- Upper-arm cuff of a prosthetic arm: it locates the arm on the limb; a harness carries it. 30 a year.
- Datum: centre of the open mouth, Z toward the elbow, X along the elbow's axis (z = 108), Y to the back.
- Limb: 100 mm wide, 82 deep, rounded end 50 in; bare skin, sweat.
- Two elbow blocks: each has a tang at x = 39 to 44.5 on its side, 26 wide, from the block's foot at z = 82.5 down to 52, with M3 threads at y = ±7.5, z = 56.5 and 76. Up to 2.8 N m each about the elbow.
- Four 25 mm straps near the mouth: one each side, two at the back, 30° either side of centre. The back pair pulls 55 N together.
- Two muscle sensors, front and back, at z = 22.5: 18 x 27 x 3, electrodes 0.6 proud, on 5 mm foam, to be pressed back by 2. Each has a 2 mm lead that runs on to the forearm.
- The forearm must never reach the limb. Folded, it needs the room above z = 41 at the back's centre and above z = 66 at 55° either side. In front its round tail, 43.7 mm in radius about z = 93.5, hangs into the cuff's edge.

The limb must be shut off from a forearm that needs the room down to z = 41 at the back. So a 2.4 mm wall closes the room above the limb and slopes down at front and back, and the outer shell is scooped away over it.

PETG, printed standing on the mouth, suits 30 a year. The end wall is too wide to bridge and needs support.

The side wall is 3 mm. It thickens inward round each tang, whose pocket is 0.2 mm wider on each side; four countersunk screws hold each tang. A slot in the pocket's inner wall drains it and airs the socket.

The straps pass slots 3 mm high, with 7.25 mm of material between slot and mouth. The side slots are 26 mm long and lie in lugs 17.5 mm high. The back sensor's rim fills 1.9 mm of each back slot at the end beside it. A 26 mm slot would keep 24.1 mm there, too little for a 25 mm strap to lie flat. So each back slot is 28 mm long: it runs 2 mm further at its other end, which gives 26.1 mm. That sets the strap's middle 2 mm further round, at 32° from the back's centre.

The bore has two flats 85 mm apart. Foam pockets 5 mm deep set the electrodes 3.6 mm proud, 77.8 mm apart, so an 82 mm limb presses each back by 2.1 mm. A ramped rim leads the skin over each sensor.

The part in build123d (millimetres):

```python
"""Cuff."""

import math
from functools import cache
from build123d import *

GAP = 0.3  # between printed faces that move or meet at a seam
WALL = 2.4
M3_CLEAR = 3.4
M3_SINK = 6.9
ARM = [(0, 57, 52), (18, 55.5, 51), (44, 52.5, 49), (76, 49.5, 46.5), (85, 47.5, 45.5), (100, 42.5, 43.5), (113, 35, 42), (128, 32, 41),
       (137, 32.5, 41), (160, 37.5, 41.5), (184, 44, 42), (195, 47, 42), (207, 49.5, 42), (227, 48.5, 42), (260, 47, 41.5), (285, 44.5, 40.5),
       (298, 42, 39.5), (320, 37, 35.5)]
ARM_FULLNESS = 2.2
TAIL_R = 44
TAIL_Z = 93.5
CUFF_TOP, CUFF_WALL = 82.5, 3
SOCKET_END = [(-60, 33.5), (-37, 58), (10, 58), (60, 35.5)]  # seen from the side: the wall that shuts the limb off from the moving forearm
REAR_SCOOP = [(40.5, 8), (42.5, 18), (46, 28), (54, 42), (66, 55), (83, 67)]  # room for the folded forearm: height and half angle
HORN_TRIM = [(-21.7, 82.6), (-28.8, 75), (-35.4, 68)]  # blunts the edges beside the tail
LUG_X, LUG_W, LUG_H, STRAP_W = 57.2, 33, 17.5, 26
STRAP_ANGLES = (0, 60, 120, 180)  # a slot in each lug, and two for the shoulder harness on the side to which the forearm folds
STRAP_ASIDE = 2  # those two run on by this, away from the back sensor, whose rim fills 1.9 of their near ends
FOOT_LINE = 0.3  # a fine line runs round the foot at the lugs' top
TANG_IN, TANG_OUT, TANG_W, TANG_Z, TANG_SCREW_X = 39, 44.5, 26, 52, 47.9  # the block's tang inside the cuff
TANG_SCREWS = [(y, z) for y in (-7.5, 7.5) for z in (56.5, 76)]
SENSOR, SENSOR_FOAM, SENSOR_Y, SENSOR_Z = (18, 3, 27), (18, 5, 27), 42.5, 22.5
SENSOR_RIM = 1.2  # a ramped rim guides the sensor and leads the skin over it
SENSOR_SEAT = SENSOR_Y + SENSOR_FOAM[1]
LEAD_D = 2.0
CUT, KEEP = Mode.SUBTRACT, Mode.INTERSECT
ON_BASE = (Align.CENTER, Align.CENTER, Align.MIN)
SIDES = (-1, 1)


def block(x, y, z, mode=Mode.ADD):
    """A box between two values on each axis."""
    with Locations([(sum(x) / 2, sum(y) / 2, sum(z) / 2)]):
        Box(abs(x[1] - x[0]), abs(y[1] - y[0]), abs(z[1] - z[0]), mode=mode)


def peg(at, way, d, length, mode=Mode.ADD):
    with Locations(Plane(at, z_dir=way)):
        Cylinder(d / 2, length, align=ON_BASE, mode=mode)


def hole(at, way, d, depth, mouth=0.0):
    """A hole that starts at a point; mouth is the diameter of its countersink or lead-in."""
    peg(at, way, d, depth, CUT)
    if mouth:
        with Locations(Plane(at, z_dir=way)):
            Cone(mouth / 2, d / 2, (mouth - d) / 2, align=ON_BASE, mode=CUT)


def sunk_hole(at, way, depth):
    """For a countersunk M3 screw whose head lies at a point under a curved face."""
    hole(at, way, M3_CLEAR, depth, M3_SINK - 0.2)
    hole(at, -Vector(way), M3_SINK, 8)


def prism(plane, points, depth, mode=Mode.ADD, both=False, radius=0, grow=0):
    with BuildSketch(plane) as outline:
        Polygon(*points, align=None)
        if radius:
            fillet(outline.vertices(), radius)
        if grow:
            offset(amount=grow)
    extrude(outline.sketch, amount=depth, dir=plane.z_dir, both=both, mode=mode)


def polar(r, degrees):
    return r * math.cos(math.radians(degrees)), r * math.sin(math.radians(degrees))


def mirrored(half):
    return half + [(-x, y) for x, y in half[::-1]]


def sizes_at(rows, z):
    """A table's sizes at a height, on smooth curves that never overshoot its rows."""
    k = min(max(sum(row[0] <= z for row in rows) - 1, 0), len(rows) - 2)
    step = rows[k + 1][0] - rows[k][0]
    t = (z - rows[k][0]) / step

    def rate(i, column):
        i = min(max(i, 0), len(rows) - 2)
        return (rows[i + 1][column] - rows[i][column]) / (rows[i + 1][0] - rows[i][0])

    def slope(i, column):
        p, q = rate(i - 1, column), rate(i, column)
        return 2 * p * q / (p + q) if p * q > 0 else 0

    return [(1 + 2 * t) * (1 - t) ** 2 * rows[k][c] + t * t * (3 - 2 * t) * rows[k + 1][c] + step * t * (1 - t) * ((1 - t) * slope(k, c) - t * slope(k + 1, c))
            for c in range(1, len(rows[0]))]


def levels(z0, z1, step):
    count = max(round((z1 - z0) / step), 1)
    return [z0 + (z1 - z0) * k / count for k in range(count + 1)]


def closed_section(points, z):
    with BuildSketch(Plane.XY.offset(z)) as section:
        with BuildLine():
            add(Edge.make_spline(points, periodic=True, parameters=list(range(len(points) + 1))))
        make_face()
    return section.sketch


def oval_point(a, b, degrees):
    c, s = polar(1, degrees)
    r = (abs(c) ** ARM_FULLNESS + abs(s) ** ARM_FULLNESS) ** (-1 / ARM_FULLNESS)
    return a * r * c, b * r * s


def oval(a, b, z):
    return closed_section([oval_point(a, b, 90 + 15 * k) for k in range(24)], z)


def arm_size(z, wall=0.0):
    """Half width and half depth of the arm, or of the room inside a wall."""
    return [v - wall * math.hypot(1, (over - under) / 8) for v, under, over in zip(sizes_at(ARM, z), sizes_at(ARM, z - 4), sizes_at(ARM, z + 4))]


@cache
def arm_body(z0, z1, wall=0.0):
    with BuildPart() as body:
        loft([oval(*arm_size(z, wall), z) for z in levels(z0, z1, 7)])
    return body.part


def side_turn(side):
    return Rot(0, 0, 90 - 90 * side)


side_view = [(-60, -20), *SOCKET_END, (60, -20)]
with BuildPart() as socket:
    prism(Plane.YZ, side_view, 70, both=True, radius=12)
with BuildPart() as limb:
    prism(Plane.YZ, side_view, 75, both=True, radius=12, grow=-WALL)
    prism(Plane.YZ, mirrored([(SENSOR_Y + 8, -2), (SENSOR_Y, 6), (SENSOR_Y, CUFF_TOP)]), 80, KEEP, both=True)
with BuildPart() as rim:
    for y, grow in ((SENSOR_Y - SENSOR_RIM, 1.2), (SENSOR_Y + GAP, 2.9)):
        with BuildSketch(Plane.XZ.offset(-y)), Locations((0, SENSOR_Z)):
            Rectangle(SENSOR[0] + 2 * grow, SENSOR[2] + 2 * grow)
    loft()
with BuildPart() as room:
    bore = arm_body(-1, CUFF_TOP + 1, CUFF_WALL)
    add(bore - socket.part)
    fillet(room.faces().filter_by(GeomType.BSPLINE)[0].edges().filter_by(lambda edge: edge.bounding_box().max.Z < CUFF_TOP), WALL)
    add(bore & limb.part)
    boss = [(TANG_IN + 1, 90), (TANG_IN + 1, SOCKET_END[1][1]), (TANG_IN - 2, SOCKET_END[1][1]), (TANG_IN - 2, TANG_Z - 2), (60, TANG_Z - 25), (60, 90)]
    for side in SIDES:
        prism(Plane.XZ, [(side * x, z) for x, z in boss], TANG_W / 2 + 3.5, CUT, both=True)
with BuildPart() as scoops:
    peg((0, -TANG_W / 2 - 3.5, TAIL_Z), (0, -1, 0), 2 * (TAIL_R + GAP), 70)
    for z, angle in REAR_SCOOP:
        with BuildSketch(Plane.XY.offset(z)):
            Polygon(*mirrored([polar(20, 90 - angle), polar(70, 90 - angle), (polar(70, 90 - angle)[0], 80)]), align=None)
    loft()
    add(socket.part, mode=CUT)
with BuildPart() as cuff:
    add(arm_body(0, CUFF_TOP))
    outer, inner = (oval(*arm_size(LUG_H, wall), LUG_H) for wall in (-1, FOOT_LINE))
    extrude(outer - inner, amount=FOOT_LINE, dir=(0, 0, 1), mode=CUT)
    # Strap lugs at the foot
    with BuildSketch():
        RectangleRounded(2 * LUG_X, LUG_W, 1.5)
    extrude(amount=LUG_H)
    add(room.part, mode=CUT)
    add(scoops.part, mode=CUT)
    prism(Plane.YZ, [*HORN_TRIM, (-50, HORN_TRIM[0][1])], 60, CUT, both=True)
    for angle in STRAP_ANGLES:
        low, high = (STRAP_W / 2 + (STRAP_ASIDE if angle == back else 0) for back in STRAP_ANGLES[1:3])
        with Locations(Rot(0, 0, angle)):
            block((40, 60), (-low, high), (LUG_H / 2 - 1.5, LUG_H / 2 + 1.5), CUT)
    for side in SIDES:
        with Locations(side_turn(side)):
            add(rim.part)
            block((TANG_IN - 0.2, TANG_OUT), (-TANG_W / 2 - 0.2, TANG_W / 2 + 0.2), (TANG_Z - 1, 90), CUT)
            block((TANG_IN - 3, TANG_IN), (-3, 3), (TANG_Z - 1, 90), CUT)  # drains the tang's pocket and airs the socket
            for y, z in TANG_SCREWS:
                sunk_hole((TANG_SCREW_X, y, z), (-1, 0, 0), 6)
            # Pocket of a muscle sensor, and the groove for its lead
            wide, high, groove = SENSOR[0] / 2 + GAP, SENSOR[2] / 2 + GAP, LEAD_D + 2 * GAP
            block((-wide, wide), (SENSOR_Y - 2, SENSOR_SEAT), (SENSOR_Z - high, SENSOR_Z + high), CUT)
            block((-groove / 2, groove / 2), (SENSOR_Y - GAP, SENSOR_Y + groove), (SENSOR_Z, TANG_Z), CUT)
            block((-groove / 2, groove / 2), (SENSOR_Y - 2, SENSOR_Y), (SENSOR_Z, SENSOR_Z + high + 3), CUT)

result = cuff.part
```
